This clip holds the neck of a soft air bellows above the back of a finger, in a glove that trains weak hands.

- Datum: middle of the sewn anchor on the cloth; x across, y along the finger, z outward.
- Anchor slot: runs along x, closed at x = -6.05, with a catch 0.5 mm high at x = 6.05. Floor z = 2; 8.1 mm wide in y up to z = 3.4, then 5.1 mm up to the anchor's top at z = 4.7.
- Bellows neck: 12 mm across, axis at z = 15, free from y = -4 to 4 between folds. A weld bead lies in a relief at y = 0.
- The neck is pressed in from +x by hand after the clip is in place.
- Load: 11 N outward from the bellows, at full pressure and its sharpest bend of 50° from clip to clip.
- The glove rests on a table at z = 24.5; stay below that.
- 540,000 a year.

The bellows pulls outward, along z, but is fitted from the side. A C shape open toward +x separates the two: the load meets a closed arm, not the mouth. The mouth is 10.6 mm wide, so the soft 12 mm neck squeezes through and stays. I estimate 20 N for that, to be tested.

The 11 N bends the closed side of the C, which is 1.8 mm thick and 8 mm long. With 6.9 mm of lever that is 76 / 4.3 = 18 MPa. PP carries it, though not with much to spare.

At this number the mould must be simple. Above the foot the profile is the same all along y, and the foot's grooves open toward both ends. So two halves part across the neck's axis with no slide, and 0.6° of draft is enough. The T foot, 12 x 8 x 1.4 mm, hangs on two legs 1.8 mm wide. A slot under the seat keeps walls there at 1.6 mm.

CAD program (FreeCAD, mm):

```python
"""Collar. The soft neck squeezes through its mouth with about 20 N."""

import math
import FreeCAD as App
import Part
from FreeCAD import Vector

RISE = 15
NECK_D = 12
SOCKET_H = 4.7
COLLAR_W, COLLAR_L, COLLAR_H, COLLAR_MOUTH = 14, 8, 22.4, 10.6
FOOT_W, FOOT_Z, FOOT_TOP, LIP_L, LEG_W = 12, 2, 3.4, 1.5, 1.8  # T foot in the anchor's slot
CAP_W = 17
DRAFT = 0.6


def tapered(wire, length, taper):
    """Solid from a wire at y = 0 along Y, narrowing by the taper angle."""
    end = wire.makeOffset2D(-abs(length) * math.tan(math.radians(taper)), join=2).Wires[0]
    return Part.makeLoft([wire, end.translated(Vector(0, length, 0))], True, True)


def round_corner(before, corner, after, radius):
    """Arc that rounds the corner between two straight sides."""
    a = (before - corner).normalize()
    b = (after - corner).normalize()
    angle = a.getAngle(b) / 2
    reach = radius / math.tan(angle)
    middle = corner + (a + b).normalize() * (radius / math.sin(angle) - radius)
    return Part.Arc(corner + a * reach, middle, corner + b * reach)


def keyhole(d, mouth):
    """Seat of diameter d on the bellows' axis, with a mouth toward +X and its lead-in."""
    edge = math.sqrt(d * d - mouth * mouth) / 2
    lip = edge + 0.8
    side = [(edge, mouth / 2), (lip, mouth / 2), (lip + 4, mouth / 2 + 0.9), (20, mouth / 2 + 0.9)]
    points = [Vector(x, 0, RISE - z) for x, z in side] + [Vector(x, 0, RISE + z) for x, z in side[::-1]]
    seat = Part.Arc(points[-1], Vector(-d / 2, 0, RISE), points[0])
    return Part.Wire([seat.toShape()] + Part.makePolygon(points).Edges)


def foot_grooves(foot=COLLAR_L):
    """Leave the web of a T foot, and core it out to two legs."""
    slope = math.tan(math.radians(DRAFT))
    grow = foot * slope
    section = [
        (-foot, FOOT_TOP - grow), (0, FOOT_TOP), (foot, FOOT_TOP - grow),
        (foot, SOCKET_H + grow), (0, SOCKET_H), (-foot, SOCKET_H + grow),
    ]
    section = [Vector(-CAP_W - 1, y, z) for y, z in section]
    height = Part.Face(Part.makePolygon(section + section[:1])).extrude(Vector(2 * CAP_W + 2, 0, 0))

    core, web = FOOT_W / 2 - LEG_W, foot / 2 - LIP_L
    quarter = [(core, 0), (core + web * slope, web), (CAP_W, web), (CAP_W, foot)]
    plan = [Vector(x, y, 0) for x, y in quarter]
    plan += [Vector(-x, y, 0) for x, y in quarter[::-1]]
    plan += [Vector(-x, -y, 0) for x, y in quarter[1:]]
    plan += [Vector(x, -y, 0) for x, y in quarter[::-1]]
    return Part.Face(Part.makePolygon(plan)).extrude(Vector(0, 0, 10)).common(height)


half, foot = COLLAR_W / 2, [(FOOT_W / 2, FOOT_Z), (FOOT_W / 2, SOCKET_H), (COLLAR_W / 2, SOCKET_H)]
top_right, top_left = Vector(half, 0, COLLAR_H), Vector(1 - half, 0, COLLAR_H)
back = [Vector(-half - 0.8, 0, RISE + 2), Vector(-half - 0.8, 0, RISE - 2), Vector(-half, 0, RISE - 5)]
right = round_corner(Vector(half, 0, SOCKET_H), top_right, top_left, 0.8)
left = round_corner(top_right, top_left, back[0], 0.8)
points = [left.EndPoint] + back
points += [Vector(-x, 0, z) for x, z in foot[::-1]] + [Vector(x, 0, z) for x, z in foot]
points += [right.StartPoint]
profile = Part.Wire(
    Part.makePolygon(points).Edges
    + [right.toShape(), Part.LineSegment(right.EndPoint, left.StartPoint).toShape(), left.toShape()]
)

# slot of 1.1 with corners of 0.5
x, z = half - LEG_W - 0.5, (SOCKET_H + RISE - NECK_D / 2) / 2
slot = Part.makePolygon([
    Vector(-x, 0, z - 0.05), Vector(x, 0, z - 0.05), Vector(x, 0, z + 0.05),
    Vector(-x, 0, z + 0.05), Vector(-x, 0, z - 0.05),
]).makeOffset2D(0.5).Wires[0]

seat = keyhole(NECK_D, COLLAR_MOUTH)
halves = []
for way in (-1, 1):
    body = tapered(profile, way * COLLAR_L / 2, DRAFT)
    body = body.cut(tapered(slot, way * COLLAR_L / 2, -DRAFT))
    halves.append(body.cut(tapered(seat, way * COLLAR_L, -DRAFT)))
collar = halves[0].fuse(halves[1]).removeSplitter()
collar = collar.cut(foot_grooves())

result = collar.removeSplitter()
Part.show(result)
```
